100,000 of these a year go into the tilt hinge of a television, where a torsion spring carries the weight of the screen. The spring needs something round and smooth to lean on, or it would sit crooked on the pin.

- The pin's shank is 12.5 mm in diameter and runs between two steel ears whose inner faces are 62 ± 0.5 mm apart.
- The spring has six turns of 5 mm wire. Its bore is 21 mm as fitted and closes by less than 0.1 mm at the end of the travel. The coil is 39 mm long and sits midway between the ears.
- The spring's two legs press the coil sideways, both the same way, with up to about 270 N each.
- The part must never be clamped between the ears.
- Indoor use for the life of the set, without maintenance.

A plain sleeve on the pin fills the gap between shank and coil. I saw it from mild steel tube, deburr it so that the ends do not score the spring, and zinc plate it.

The outside is 20 mm. That leaves 0.5 mm all round inside the 21 mm coil, enough for the slight closing at the end of the travel, yet close enough to keep the coil straight. The bore is 13 mm, 0.25 mm clear of the shank all round, so the sleeve slides on freely. The wall is then 3.5 mm. The 270 N from each leg passes straight through it to the pin, and the sleeve hardly bends.

The length is 61 mm. Between ears 62 mm apart it has 1 mm of end play, and still 0.5 mm when they are at their closest, so it is never clamped. It also covers the full 39 mm of coil, wherever the sleeve slides.

The model, in CadQuery:

```python
"""Spacer."""

import cadquery as cq

PLATE_T = 4
YOKE_X = 35
END_PLAY = 1
SPACER_D, SPACER_WALL, SPACER_L = 20, 3.5, 2 * (YOKE_X - PLATE_T) - END_PLAY

d = SPACER_D
bore = SPACER_D - 2 * SPACER_WALL
t = SPACER_L

result = cq.Workplane("XY").circle(d / 2).circle(bore / 2).extrude(t)
```
